A splice board of 2 mm sheet, 1,330 mm wide and 7 kg in weight, hangs on two fixed round bars and must lift off by hand, without tools, to clear the way to the knives behind it. Two hooks on its back hold it. The bars are 35 mm across and 240 mm apart, one above the other on a line 77° from level. The board's back lies against both bars on the side to which the line leans, so its weight draws it away from them. Its top and bottom edges are folded toward the bars, 13 mm high with the sheet; along the line, the top fold's inner face is 18 mm above the upper bar's axis, and the bottom one's 36 mm below the lower bar's. There is a hook 600 mm to either side of the middle. Indoor use; 120 hooks a year.

Because the board hangs under the leaning bars, the hook must reach round behind them. It is a flat 6 mm plate set edgewise on the board, with a finger at each end, so that each bar is held between finger and board.

The plate's lower edge rests on the lower bar and carries the weight. The lower finger reaches down just to that bar's axis, so its tip must rise 17.5 mm to the top of the bar, and 1.6 mm more because it dips as the foot swings: a lift of 19 mm frees it. Between the plate and the upper bar there are 20 mm, enough for that lift. The board's foot then swings out, the board is lowered again, and the upper bar slips out between the upper finger's tip and the board's top fold. If this finger reached 8 mm past the upper bar's axis, it would leave only 28 mm there, and the bar is 35 mm across. So it ends 7 mm short of that axis, and the way out is 36.6 mm wide. The finger still holds the board, whose top hangs up to 4 mm off the bar.

The gap between fingers and board is 36 mm. With just 35 mm the bars wouldn't go in, as the powder coat closes the gap further.

A seam 185 mm long joins the hook to the thin board. The loads are small, and S235 welds easily. Laser cutting gives the whole shape at once, with rounded corners for the hands. It is powder-coated with the board.

The model, in FreeCAD:

```python
"""Board hook."""

import math

import FreeCAD as App
import Part
from FreeCAD import Vector

axle_d = 35
board_span = 240
board_lift = 18
lug_t = 6


def outline(*corners):
    """A polygon of corners (u, v) or (u, v, radius)."""
    points = [Vector(c[0], c[1], 0) for c in corners]
    starts, ends, arcs = [], [], []
    for i, c in enumerate(corners):
        p = points[i]
        if len(c) == 2:
            starts.append(p)
            ends.append(p)
            arcs.append(None)
            continue
        r = c[2]
        back = (points[i - 1] - p).normalize()
        ahead = (points[(i + 1) % len(points)] - p).normalize()
        half = back.getAngle(ahead) / 2
        start = p + back * (r / math.tan(half))
        end = p + ahead * (r / math.tan(half))
        middle = p + (back + ahead).normalize() * (r / math.sin(half) - r)
        starts.append(start)
        ends.append(end)
        arcs.append(Part.Arc(start, middle, end).toShape())

    edges = []
    for i, arc in enumerate(arcs):
        edges.append(Part.LineSegment(ends[i - 1], starts[i]).toShape())
        if arc:
            edges.append(arc)
    return Part.Face(Part.Wire(edges))


def make_board_hook():
    """Sits astride the lower bar and holds on to the upper one. The origin is on the lower bar's axis, x points to the upper bar, and the board lies at y = -17.5."""
    r, reach = axle_d / 2, 32
    notch = board_span - r - board_lift - 2
    inner = r + 1  # room for the powder coat
    tip = board_span - 7  # lets the upper bar out past the board's top fold
    profile = outline(
        (r, -r),
        (notch, -r),
        (notch, inner, 5),
        (tip, inner, 3),
        (tip, reach, 6),
        (0, reach, 6),
        (0, inner),
        (r, inner, 5),
    )
    return profile.extrude(Vector(0, 0, lug_t))


result = make_board_hook()
Part.show(result)
```
